Two thin lamp leads, AWG30 with PTFE insulation, run down through two anodised aluminium blocks. Their holes have machined edges that could cut the insulation when the leads are pulled in. A lining is wanted.

- The way is a straight 3.1 mm hole. From its lower mouth it runs 48 mm through the first block, and then 6.5 mm through the second into an open wiring space.
- Between 11 and 37 mm up, a side channel cuts into the hole.
- Below the lower mouth is a 5 mm gap, in which the leads turn aside 2.5 mm down.
- The lining must cover every edge, the upper mouth included, and go in from above before the second block is fitted.
- Both leads must pass together. No force acts on it beyond their pull.
- It works in a cleanroom at 15 to 35 °C. The yearly number is 300.

A length of PTFE sleeving does this without any shaping: it is slippery, doesn't shed fibres, and needs only sawing to length.

The outside is 3 mm, so it drops into the 3.1 mm hole by hand. With a 2.4 mm bore the wall is 0.3 mm, enough between a lead and an edge, and the bore leaves room for both leads.

The holes are 54.5 mm long together. I cut the bush to 59 mm, so that with its lower end flush it stands 4.5 mm into the wiring space and covers the upper mouth. It also bridges the side channel in one piece, so no lead can catch there. It needs no fastening: it lies loose, and the leads through it keep it captive. It can sink only onto their bend, 2.5 mm down, and then still stands 2 mm above the upper mouth. Until the leads are in, it must be held flush by hand.

The part in CadQuery (millimetres):

```python
"""Wire bush."""

import cadquery as cq

BUSH_D = 3
BUSH_BORE = 2.4
BUSH_L = 59

# lines both blocks for the lamp leads; it lies loose in its hole, captive on them
bush = cq.Workplane("XY").circle(BUSH_D / 2).circle(BUSH_BORE / 2).extrude(BUSH_L)

result = bush
```
